Beside the driven arm of a gripper's linkage runs a second, idle arm that keeps the finger upright. Design that idle arm.

- Length between pivots: 55 mm.
- Body end: two short fixed pins, Ø4.95, stand out of walls 23.4 mm apart. Each ends 6.3 mm from the middle plane.
- Between those pins the driven arm and its toothed wheel pass, 12 mm thick, right across the pivot's axis.
- Finger end: a Ø4.95 pin goes right through a finger link 12 mm thick and 12 mm high, centred on the same plane. With the gripper closed, the link leans to within 38.6° of this arm.
- Load: up to 680 N of pull. The finger may also be knocked sideways.
- Quantity: 800 a year.

A wheel has to pass through the pivot's axis, so this arm can't have a solid end there. I make it a double fork: two side arms joined by a web in the middle.

It is 23 mm wide, 0.2 mm short of each wall, which gives the finger the widest footing against sideways knocks. Both slots are 12.4 mm wide and leave side arms of 5.3 mm. The web runs from 17 to 35 mm along the arm. That leaves 20 mm of slot before the finger pin, where the link leans in as the gripper closes. The closed link reaches 15.9 mm from the pin, and the slot keeps its full width for 16.5 mm. If the web ran on to 37 mm, the corner radii would narrow the slot to 11.8 mm where the link reaches, and its 12 mm thickness would touch them.

The arm is 10 mm high with round ends and 5 mm reamed holes. At peak, each side takes 340 N on a net section of 5.3 × 5 mm, only 13 MPa. I mill it from 7075, with 3.5 mm radii in the slot corners for the cutter, and anodise it black.

The model, in FreeCAD:

```python
"""Inner knuckle. Drawn along x, with its pins along y."""

import FreeCAD as App
import Part
from FreeCAD import Vector

KNUCKLE_L = 55
KNUCKLE_T = 12
FORK_T = 23
PIN_D = 5

RIGHT = Vector(0, -1, 0)
FORK_WEB = (17, 35)  # the closed finger link reaches 15.9 from its pin, just short of the corner radii
FORK_HOLES = [Part.makeCylinder(PIN_D / 2, FORK_T, Vector(s, FORK_T / 2, 0), RIGHT) for s in (0, KNUCKLE_L)]


def rounded_slot(x):
    """The room for a link between the fork's cheeks, from x on."""
    width = KNUCKLE_T + 0.4
    box = Part.makeBox(KNUCKLE_L, width, 2 * PIN_D, Vector(x, -width / 2, -PIN_D))
    upright = [e for e in box.Edges if e.BoundBox.ZLength > PIN_D]
    return box.makeFillet(3.5, upright)


y = -FORK_T / 2
top_left, top_right = Vector(0, y, PIN_D), Vector(KNUCKLE_L, y, PIN_D)
bottom_left, bottom_right = Vector(0, y, -PIN_D), Vector(KNUCKLE_L, y, -PIN_D)
outline = Part.Wire([
    Part.LineSegment(top_left, top_right).toShape(),
    Part.Arc(top_right, Vector(KNUCKLE_L + PIN_D, y, 0), bottom_right).toShape(),
    Part.LineSegment(bottom_right, bottom_left).toShape(),
    Part.Arc(bottom_left, Vector(-PIN_D, y, 0), top_left).toShape(),
])
fork = Part.Face(outline).extrude(Vector(0, FORK_T, 0))
fork = fork.cut([rounded_slot(FORK_WEB[0] - KNUCKLE_L), rounded_slot(FORK_WEB[1])])
fork = fork.cut(FORK_HOLES).removeSplitter()

result = fork
Part.show(result)
```
